- Task: keep one positive plate from touching the negative plates on either side, in a 2 V tubular lead-acid cell.
- Datum: the positive plate's centre, at the top of the container's support ribs; z up.
- Positive plate: 18 upright tubes, 9 mm across at 9.7 mm pitch, and 9.3 mm across at both ends, where their cloth is stretched; 174 mm wide overall. Its body ends at z = 464 mm and may grow 5 mm. A lug, 22 × 6 mm, continues upwards at x = 25 mm.
- Negative plates: faces at y = ±8 mm.
- Container's side walls: x = ±91.2 mm at z = 0, leaning outwards.
- Straps over the plates: undersides at z = 492 mm.
- Acid and gas need upright paths along the positive and the negative plates, and shed material must fall out below.
- The cell is filled with sulphuric acid, and ions must pass through the separator between the plates. It stands at -20 to 55 °C.
- Quantity: 432,000 a year.

A closed sleeve also covers the plate's side edges, which two flat sheets would leave open. Its section is the same from end to end, so it is sawn from ribbed profile. This is of microporous rubber, a grade made for lead-acid separators, whose pores fill with acid and let the ions through. Solid rubber would fit as well, but it passes no ions, so a cell with it stores no charge.

The web is only 0.6 mm thick. Eighteen ribs a side, 1.2 mm wide, stand on the crests of the tubes and reach through to the negative plate. Between them run upright channels for acid and gas. Each side measures 3.35 mm over the ribs, in the (16 - 9)/2 = 3.5 mm available, and just fills the (16 - 9.3)/2 = 3.35 mm at the tubes' ends. Short ribs inside the edges centre the plate, so the others stay on the crests.

At 181 mm wide it clears the container by 0.7 mm a side. At 480 mm tall it still stands 480 - 464 - 5 = 11 mm above the grown plate, and 12 mm below the straps. Both ends are open, for the lug and for shed material.

The part in CadQuery (millimetres):

```python
"""Separator."""

import cadquery as cq

PLATE_PITCH = 21
PLATE_W = 174
NEG_T = 5
TUBES = 18
TUBE_PITCH = 9.7
TUBE_D = 9
TUBE_STRETCH = 0.3  # of the tubes' cloth, at both ends
SEP_W, SEP_H = 181, 480
SEP_WEB, SEP_RIB_W, SEP_LOW_RIB = 0.6, 1.2, 0.7

gap = PLATE_PITCH - NEG_T

# a sleeve of microporous rubber round the positive plate; the straps keep it from rising more than 12
sleeve = (
    cq.Workplane("XY")
    .rect(SEP_W, gap - 2 * SEP_LOW_RIB)
    .rect(SEP_W - 2 * SEP_WEB, gap - 2 * (SEP_LOW_RIB + SEP_WEB))
    .extrude(SEP_H)
)
# edge ribs keep the others on the crests of the tubes
edge_ribs = cq.Workplane("XY").rect(SEP_W, SEP_RIB_W).extrude(SEP_H)
ribs = (
    cq.Workplane("XY")
    .rarray(TUBE_PITCH, 1, TUBES, 1)
    .rect(SEP_RIB_W, gap)
    .extrude(SEP_H)
)
plate_space = (
    cq.Workplane("XY")
    .rect(PLATE_W + 2 * TUBE_STRETCH, TUBE_D + TUBE_STRETCH)
    .extrude(SEP_H)
)
separator = sleeve.union(edge_ribs).union(ribs).cut(plate_space)

result = separator
```
